This housing holds the drive that rolls a robot's forearm. Datum: the roll axis; x forward from the elbow axis.

Its foot stands on a block 70 wide, 75 below the axis. M6 screws come up at (34, −24), (34, −6), (95, −22) and (95, 22), 6 mm dowels at (46, 20) and (95, 0).

The reducer enters from the front: case 90 across, back face at x 62, spigot 66 reaching to 56, twelve M3 threads on 83 in that face. Its output carries a ring 119 across from x 108; from x 131 the forearm sweeps a radius of 100 or more.

The motor lies parallel at y 93.6: 60 square, 78 long, pilot 50, four M4 on 70, which screw into two loose nut bars, 9 wide and 5 thick, on the belt's side. It must slide ±1 to tension a 9 mm belt running at x 33.5 to a 62.5 mm pulley on the axis. A flat lid closes the back at x 23. The roll's home switch, 27 × 10 × 6, lies along x on the foot's side at y −35, with an M3 screw at x 87 and a 2.4 mm peg at x 99, both at z −55.

Peak torque 56 N m, tilt 65 N m. Make 60 yearly.

What shapes this piece is the motor. Its rear must stay short of x 131, where the forearm sweeps by, and it is 78 long. Its flange therefore lies at x 51, in a recess 9 deep in the front of the belt box, and the rear ends at 129. The floor left behind the flange is 6 mm. Slots in it for pilot and screws give the ±1 of belt travel.

The round body is 115 across and runs from x 23 to 107, 1 mm short of the turning ring. Round the reducer's 91 bore that leaves a 12 mm wall. The M3 screws pass through an 8 mm web from the belt's side. Tilt pulls each with 4 × 65/(12 × 0.083) = 260 N.

Behind the web, a room 100 across opens into the belt box. The foot is as wide as the block below and has M6 threads 16 deep. One dowel has a round hole, the other a slot, so their spacing is free.

It is milled from 6061-T6: at this number a casting's pattern wouldn't pay.

The model, in build123d:

```python
"""Roll housing."""

import math
from collections import namedtuple
from build123d import *

OFFSET = 140                        # from the elbow axis to the roll axis, square to both


def polar(radius, angle, at=(0, 0)):
    return at[0] + radius * math.cos(math.radians(angle)), at[1] + radius * math.sin(math.radians(angle))


def ring(circle, count, first=0, at=(0, 0)):
    return [polar(circle / 2, first + 360 * k / count, at) for k in range(count)]


def mirrored(half):
    """A closed outline that is symmetric about its first axis, from the half on the plus side."""
    return [*half, *((u, -v, *rest) for u, v, *rest in reversed(half))]


PITCH = {3: 0.5, 4: 0.7, 5: 0.8, 6: 1, 8: 1.25, 10: 1.5}
TAP_DRILL = {3: 2.5, 4: 3.3, 5: 4.2, 6: 5, 8: 6.8, 10: 8.5}
CLEARANCE = {3: 3.4, 4: 4.5, 5: 5.5, 6: 6.6, 8: 9, 10: 11}
COUNTERBORE = {3: 6.5, 4: 8, 5: 10, 6: 11, 8: 15, 10: 18}
LEAD_IN = 0.5
DOWEL, DOWEL_LENGTH = 6, 16                                  # ISO 2338
DOWEL_SEAT, DOWEL_SLOT = DOWEL_LENGTH / 2 + 1, 1             # depth for its free end; one that only clocks has a slot, so much longer than wide
BELT_PITCH = 5
Motor = namedtuple("Motor", "frame length flange pilot boss circle screw shaft reach outlet")
ROLL_MOTOR = Motor(60, 78, 9, 50, 3, 70, 4, 14, 25, 6)       # flat type with brake
Reducer = namedtuple("Reducer", "output body flange front back spigot end circle count screw out_circle out_count out_screw seal pin")
Pin = namedtuple("Pin", "d length radius angle")             # the dowel that clocks an output, and shares its torque with the screws
SHOULDER_GEAR = Reducer(80, 113, 138, 44, 58, 90, 63, 125, 12, 6, 52, 8, 8, 100, Pin(6, 16, 34, 0))
ROLL_GEAR = Reducer(75, 90, 90, 16, 38, 66, 44, 83, 12, 3, 62, 8, 4, None, Pin(4, 12, 31, 0))
SMALL_TEETH = 20
LARGE_TEETH = 40
ROLL_BELT = 340
SENSOR_HOLE = -5
SENSOR_PEG_AT = 7
PEG_HOLE = (2.5, 3)


def belt_centres(length, small, large):
    free = length - (small + large) * BELT_PITCH / 2
    step = (large - small) * BELT_PITCH / math.pi
    return round((free + math.sqrt(free**2 - 2 * step**2)) / 4, 1)


def motor_holes(motor, at=(0, 0)):
    return ring(motor.circle, 4, 45, at)


def case_holes(gear, at=(0, 0)):
    return ring(gear.circle, gear.count, 0 if gear is SHOULDER_GEAR else 180 / gear.count, at)


BLEND = 11
HOUSING_HALF = 35
ELBOW_TOP, ELBOW_FRONT = 65, 107
ROLL_FOOT_SCREWS = [(34, -24), (34, -6), (95, -22), (95, 22)]
ROLL_DOWELS = [(46, 20), (95, 0)]
ROLL = 115
ROLL_BACK = 23
ROLL_MOTOR_Y = belt_centres(ROLL_BELT, SMALL_TEETH, LARGE_TEETH)
BELT_BOX_FRONT, BELT_BOX_END, BELT_BOX_HALF, BELT_BOX_CHAMFER = 60, 129, 36, 8
ROLL_ROOM, ROLL_ROOM_FLOOR, ROLL_ROOM_END, ROLL_ROOM_HALF = 100, 54, 125, 29.5
ROLL_OUTPUT_X = 100
ROLL_MOTOR_X, BELT_BOX_FLOOR, ROLL_MOTOR_TRAVEL = 51, 45, 2  # the motor's flange lies sunk in the belt box
ROLL_COVER_SCREWS = [*(polar(53.5, a) for a in (90, 135, 185, 270)), (112, -32.5), (112, 32.5)]
ROLL_SENSOR = (92, -55)
ROLL_SENSOR_THREAD = 6
SECTION = {"X": Plane.YZ, "Y": Plane.XZ, "Z": Plane.XY}       # outlines lie in (y, z), (x, z) and (x, y)
WAY = {"X": Vector(1, 0, 0), "Y": Vector(0, 1, 0), "Z": Vector(0, 0, 1)}
CUT = Mode.SUBTRACT


def outline(corners):
    """A polygon of (u, v) or (u, v, corner radius)."""
    with BuildSketch() as sketch:
        with BuildLine():
            Polyline(*(corner[:2] for corner in corners), close=True)
        make_face()
        for u, v, *radius in corners:
            if radius:
                fillet(sketch.vertices().sort_by_distance((u, v, 0))[0], radius[0])
    return sketch.sketch


def disc(diameter, at=(0, 0)):
    with BuildSketch() as sketch, Locations(at):
        Circle(diameter / 2)
    return sketch.sketch


def block(us, vs, radius=0):
    """A rectangle between two values each way."""
    return outline([(u, v, radius) if radius else (u, v) for u, v in ((us[0], vs[0]), (us[1], vs[0]), (us[1], vs[1]), (us[0], vs[1]))])


def panel(width, height, radius=0, at=(0, 0)):
    return block((at[0] - width / 2, at[0] + width / 2), (at[1] - height / 2, at[1] + height / 2), radius)


def oblong(length, width, at=(0, 0), turn=0):
    with BuildSketch() as sketch, Locations(at):
        SlotOverall(length, width, rotation=turn)
    return sketch.sketch


def corners_of(region):
    """The sharp corners of a face, as (vertex, True if it is an outside corner)."""
    for vertex in region.vertices():
        spot = Vector(vertex)
        legs = [e.tangent_at(end) * (1 - 2 * end) for e in region.edges() for end in (0, 1) if (e @ end - spot).length < 1e-4]
        between = legs[0] + legs[1]
        if between.length > 0.05:
            yield vertex, region.is_inside(spot + between.normalized() * 0.05)


def merged(*outlines, less=(), within=None, inside=0, outside=0):
    """Outlines joined, trimmed, and rounded at their inside and outside corners."""
    with BuildSketch() as sketch:
        for shape in outlines:
            add(shape)
        for shape in less:
            add(shape, mode=CUT)
        if within:
            add(within, mode=Mode.INTERSECT)
        for radius, kind in ((inside, False), (outside, True)):
            sharp = [v for region in sketch.faces() for v, convex in corners_of(region) if convex == kind] if radius else []
            if sharp:
                fillet(sharp, radius)
    return sketch.sketch


def laid(shape, axis, at):
    return Pos(WAY[axis] * at) * (SECTION[axis] * shape)


def slab(shape, axis, start, end, mode=Mode.ADD):
    """Extrudes an outline along X, Y or Z, from start to end."""
    extrude(laid(shape, axis, start), amount=abs(end - start), dir=WAY[axis] * math.copysign(1, end - start), mode=mode)


def on(side, at, points=((0, 0),)):
    """Places on a face that looks toward side ("+Z", "-Y", ...), their z out of the metal."""
    sign, axis = int(side[0] + "1"), side[1]
    plane = SECTION[axis]
    return [Plane(plane.from_local_coords(p[:2]) + WAY[axis] * at, plane.x_dir, WAY[axis] * sign).location for p in points]


def drilled(places, diameter, depth):
    with Locations(*places):
        Cylinder(diameter / 2, depth, align=(Align.CENTER, Align.CENTER, Align.MAX), mode=CUT)


def pointed(places, diameter, depth):
    """A blind hole that ends in the drill's point."""
    drilled(places, diameter, depth)
    with Locations(*places), Locations((0, 0, -depth)):
        Cone(0, diameter / 2, 0.3 * diameter, align=(Align.CENTER, Align.CENTER, Align.MAX), mode=CUT)


def seat(places, diameter, depth):
    """A bored seat with its lead-in."""
    drilled(places, diameter, depth)
    with Locations(*places):
        Cone(diameter / 2, diameter / 2 + LEAD_IN, LEAD_IN, align=(Align.CENTER, Align.CENTER, Align.MAX), mode=CUT)


def tapped(places, size, depth, through=False):
    """A thread at its major diameter; a blind one is drilled three pitches deeper."""
    drilled(places, size, depth)
    if not through:
        drilled(places, TAP_DRILL[size], depth + 3 * PITCH[size])


def bolted(places, size, depth, head=0):
    """A clearance hole, counterbored for the head."""
    drilled(places, CLEARANCE[size], depth)
    if head:
        drilled(places, COUNTERBORE[size], head)


def dowel_slot(side, at, middle, diameter, depth, turn=0):
    """A slot of the dowel's width, H8, that points at the pilot or at the other dowel, so their distance is free."""
    slab(oblong(diameter + DOWEL_SLOT, diameter, middle, turn), side[1], at, at - int(side[0] + "1") * depth, CUT)


def dowel_pair(side, at, points):
    """The seats of two dowels that stand in the mating piece: a reamed hole that locates, and a slot that clocks."""
    hole, slot = points
    drilled(on(side, at, [hole]), DOWEL, DOWEL_SEAT)
    dowel_slot(side, at, slot, DOWEL, DOWEL_SEAT, math.degrees(math.atan2(slot[1] - hole[1], slot[0] - hole[0])))


def sensor_screw(at, turn=0):
    return [polar(SENSOR_HOLE, turn, at)]


def sensor_peg(at, turn=0):
    return [polar(SENSOR_PEG_AT, turn, at)]


def belt_box_outline():
    end, half, corner = BELT_BOX_END, BELT_BOX_HALF, BELT_BOX_CHAMFER
    return outline(mirrored([(0, half), (end - corner, half, 3), (end, half - corner, 3)]))


foot = block((-HOUSING_HALF, HOUSING_HALF), (ELBOW_TOP - OFFSET, 0))
floor, motor = ROLL_OUTPUT_X - ROLL_GEAR.back, (ROLL_MOTOR_Y, 0)
with BuildPart() as housing:
    slab(merged(disc(ROLL), foot, inside=BLEND - 2), "X", ROLL_BACK, ELBOW_FRONT)
    slab(merged(disc(ROLL), foot, belt_box_outline(), inside=BLEND - 2), "X", ROLL_BACK, BELT_BOX_FRONT)
    # the reducer's bore in front, the belt's room behind
    seat(on("+X", ELBOW_FRONT), ROLL_GEAR.flange + 1, ELBOW_FRONT - floor)
    seat(on("+X", floor), ROLL_GEAR.spigot, floor - ROLL_ROOM_FLOOR)
    slab(disc(ROLL_ROOM), "X", ROLL_BACK, ROLL_ROOM_FLOOR, CUT)
    room = merged(disc(ROLL_ROOM), block((0, ROLL_ROOM_END), (-ROLL_ROOM_HALF, ROLL_ROOM_HALF), 5.5), inside=5)
    slab(room, "X", ROLL_BACK, BELT_BOX_FLOOR, CUT)
    bolted(on("-X", ROLL_ROOM_FLOOR, case_holes(ROLL_GEAR)), ROLL_GEAR.screw, floor - ROLL_ROOM_FLOOR)
    # the motor slides in a recess and in slots to tension the belt
    frame, pilot = ROLL_MOTOR.frame + 1, ROLL_MOTOR.pilot + 0.4
    slab(panel(frame + ROLL_MOTOR_TRAVEL, frame, 5.5, motor), "X", ROLL_MOTOR_X, BELT_BOX_FRONT, CUT)
    slab(oblong(pilot + ROLL_MOTOR_TRAVEL, pilot, motor), "X", BELT_BOX_FLOOR, ROLL_MOTOR_X, CUT)
    for at in motor_holes(ROLL_MOTOR, motor):
        slab(oblong(CLEARANCE[4] + ROLL_MOTOR_TRAVEL, CLEARANCE[4], at), "X", BELT_BOX_FLOOR, ROLL_MOTOR_X, CUT)
    tapped(on("-X", ROLL_BACK, ROLL_COVER_SCREWS), 3, 7.5)
    tapped(on("-Z", ELBOW_TOP - OFFSET, ROLL_FOOT_SCREWS), 6, 16)
    dowel_pair("-Z", ELBOW_TOP - OFFSET, ROLL_DOWELS)
    tapped(on("-Y", -HOUSING_HALF, sensor_screw(ROLL_SENSOR)), 3, ROLL_SENSOR_THREAD)
    pointed(on("-Y", -HOUSING_HALF, sensor_peg(ROLL_SENSOR)), *PEG_HOLE)

result = housing.part
```
